- Closes one long side of a machine cabinet between the lower panel and the table, and lets two fans breathe.
- Datum: floor z = 0, cabinet centre x = 0, cabinet side face y = 0, going inward.
- The lower panel ends at z = 760. A housing starts at z = 856.
- The table's edge is at y = 2, z = 847 to 856.
- Corner legs: outer faces at x = ±398.5 and y = 1.5, each 40 mm deep. They are tapped M4 in their end faces at y = 21.5, z = 785 and 828.
- End panels start at y = 44.
- Fans: 57 mm ducts centred at x = -98 and 187, z = 794, 8 mm behind the side face. Fingers must not reach them.
- It must be bonded to earth through its fixings.
- 300 a year, indoors.

The apron is a band of 1.5 mm DC01, 800 mm long and 91 mm high, laser-cut, bent at both ends and powder coated. It runs from z = 761 to 852. That leaves 1 mm over the lower panel, 4 mm under the housing and 5 mm of overlap on the table's edge, so no gap shows there.

The ends turn in 43 mm and wrap round the legs, 1 mm short of the end panels. Four M4 screws go through these returns, so the long face has no screw heads. Their seats are masked from the powder, and the screws then bond the band to the frame. Each return has two 4.5 mm holes for them at y = 21.5, z = 785 and 828, which is 24 and 67 mm above the band's lower edge. Without these holes the band could be neither fixed nor earthed.

In front of each fan are nine upright slots, 60 x 4 mm at 8.5 mm pitch. A finger does not pass 4 mm. Together they open about 2,100 mm², against 2,550 mm² for the whole duct. The laser cuts them along with the outline.

The part in FreeCAD (millimetres):

```python
"""Near apron. z = 0 is its lower edge, 761 above the floor; x and y are the cabinet's."""

import FreeCAD as App
import Part
from FreeCAD import Vector

LENGTH = 800
HALF = LENGTH / 2
SHEET = 1.5  # panels and covers; every bend has an inner radius of one thickness
RETURN = 43  # the side panels wrap round the legs
APRON_Z = 761
APRON_TOP = 852
VENT_X, VENT_Z, VENT_L, VENT_W, VENT_PITCH, VENTS = (-98, 187), 794, 60, 4, 8.5, 9
SCREW_Y, APRON_SCREW_Z, SCREW_HOLE = 21.5, (785, 828), 4.5  # M4 screws into the legs; they fix the band and earth it


def block(inset, radius):
    """Block open to the returns' ends, inset from the outside of the band, with its two bends rounded."""
    box = Part.makeBox(LENGTH - 2 * inset, RETURN - inset, APRON_TOP - APRON_Z, Vector(-HALF + inset, inset, 0))
    bends = [e for e in box.Edges if e.BoundBox.ZLength > 1 and abs(e.CenterOfMass.y - inset) < 0.01]
    return box.makeFillet(radius, bends)


def vent(x, z):
    """Upright slot through the front, centred on x and z."""
    r = VENT_W / 2
    h = VENT_L / 2 - r
    a, b = Vector(x + r, 0, z - h), Vector(x + r, 0, z + h)
    c, d = Vector(x - r, 0, z + h), Vector(x - r, 0, z - h)
    outline = Part.Wire([
        Part.LineSegment(a, b).toShape(),
        Part.Arc(b, Vector(x, 0, z + h + r), c).toShape(),
        Part.LineSegment(c, d).toShape(),
        Part.Arc(d, Vector(x, 0, z - h - r), a).toShape(),
    ])
    return Part.Face(outline).extrude(Vector(0, SHEET, 0))


band = block(0, 2 * SHEET).cut(block(SHEET, SHEET))

vents = [
    vent(x + (i - (VENTS - 1) / 2) * VENT_PITCH, VENT_Z - APRON_Z)
    for x in VENT_X
    for i in range(VENTS)
]
band = band.cut(vents)

screws = [
    Part.makeCylinder(SCREW_HOLE / 2, 2 * LENGTH, Vector(-LENGTH, SCREW_Y, z - APRON_Z), Vector(1, 0, 0))
    for z in APRON_SCREW_Z
]
band = band.cut(screws)  # through both returns

result = band
Part.show(result)
```
